- Closes the underside of a robot hand that carries drinks, and holds its drive board.
- Datum: wrist axis, at the hand's lower rim; x towards the fingers.
- The hand's outline runs from x -85 to 135 mm. It is 88 mm wide up to x 48, then widens to 124 mm from x 62 on. Corner radii are 30 mm at the rear, 14 mm at the shoulders and 8 mm in front.
- M3 threads in the rim at x -50 and 54, y ±39 mm.
- Moving screw heads pass 1.3 mm above the rim, near the front.
- The board is 66 x 46 mm, with holes 58 x 38 mm apart. It lies crosswise, centred at x -38, and needs 5 mm of air below it.
- At its lowest the rim is 23 mm above the deck, which has 10 mm high collars.
- Splashes, steam and daily wiping.
- 200 a year.

Nothing may stand up inside near the front, where screw heads pass 1.3 mm above the rim. So the cover is a flat plate that lies wholly below the rim, cut to the hand's outline. I use 3 mm 5052-H32, laser-cut: it sinks an M3 countersunk head, which is 1.9 mm high, and still leaves 10 mm over the deck's collars.

Four countersunk screws hold it, so no head stands in the way of wiping. Four 4.2 mm holes, at x -57 and -19, y ±29 mm, take pressed M3 standoffs 8 mm long. They start flush with the outside and lift the board 5 mm off the plate. They are bored through, and four open M3 threads in the underside would trap dirt and let splashes creep up to the board. So once the board is screwed on, each is filled flush from outside with food-grade silicone, of a neutral-curing kind that doesn't corrode the board. The board's M3 x 6 screws end 3.6 mm above the outside, which leaves the silicone that much thread to hold in. The board then comes away with the cover and can be reached without opening the rest of the hand.

The standoff holes are reamed in a jig, because they are press fits. White powder coat protects the plate against splashes.

CAD program (FreeCAD, mm):

```python
"""Hand cover. z = 0 is its outside; the hand's lower rim, the brief's datum, lies at z = 3."""

import FreeCAD as App
import Part
from FreeCAD import Vector

UP = Vector(0, 0, 1)
DOWN = Vector(0, 0, -1)


def grid(xs, ys):
    return [(x, y) for x in xs for y in ys]


def both(v, middle=0):
    return (middle - v, middle + v)


CLEAR = {2.5: 2.9, 3: 3.4, 4: 4.5, 5: 5.5, 6: 6.6, 8: 9}
HEADS = {  # diameter, height, key
    "ISO4762": {2.5: (4.5, 2.5, 2), 3: (5.5, 3, 2.5), 4: (7, 4, 3), 5: (8.5, 5, 4), 6: (10, 6, 5), 8: (13, 8, 6)},
    "ISO7380": {3: (5.7, 1.65, 2), 4: (7.6, 2.2, 2.5), 5: (9.5, 2.75, 3), 6: (10.5, 3.3, 4)},
    "ISO10642": {3: (6.72, 1.86, 2), 4: (8.96, 2.48, 2.5)}}
BOARD = (66, 46, 1.6)
BOARD_HOLES = grid(both(29), both(19))
BOARD_SCREWS = [Vector(x, y, BOARD[2]) for x, y in BOARD_HOLES]
COVER_T = 3
HAND_COVER_SCREWS = [Vector(x, y, 0) for x, y in grid((-50, 54), both(39))]
STANDOFF, STANDOFF_D = 8, 4.2
HAND_BOARD = App.Placement(Vector(-38, 0, STANDOFF), App.Rotation(Vector(0, 0, 1), 90))
HAND_REAR = (-85, 88)
HAND_HEAD = (62, 135, 124)


def holes(points, d, depth, way):
    """Cylinders that start at the points and run along way."""
    return [Part.makeCylinder(d / 2, depth, p, way) for p in points]


def countersunk(points, d, depth, way):
    head = HEADS["ISO10642"][d][0] + 0.1
    cones = [Part.makeCone(head / 2, 0, head / 2, p, way) for p in points]
    return holes(points, CLEAR[d], depth, way) + cones


def hand_outline(height):
    (rear, narrow), (shoulder, tip, wide) = HAND_REAR, HAND_HEAD
    side = [(rear, narrow / 2, 30), (shoulder - 14, narrow / 2, 14), (shoulder, wide / 2, 14), (tip, wide / 2, 8)]
    corners = [Vector(x, y, 0) for x, y, r in side] + [Vector(x, -y, 0) for x, y, r in side[::-1]]
    body = Part.Face(Part.makePolygon(corners + corners[:1])).extrude(UP * height)
    for x, y, r in side:
        # the two upright edges at this corner, left and right
        edges = [e for e in body.Edges
                 if abs(e.CenterOfMass.x - x) < 0.01 and abs(abs(e.CenterOfMass.y) - y) < 0.01]
        body = body.makeFillet(r, edges)
    return body


cover = hand_outline(COVER_T)
for tool in countersunk(HAND_COVER_SCREWS, 3, COVER_T, UP):
    cover = cover.cut(tool)
# for pressed standoffs, whose threads are filled flush with silicone from outside
for tool in holes([HAND_BOARD.multVec(p) for p in BOARD_SCREWS], STANDOFF_D, 10, DOWN):
    cover = cover.cut(tool)

result = cover.removeSplitter()
Part.show(result)
```
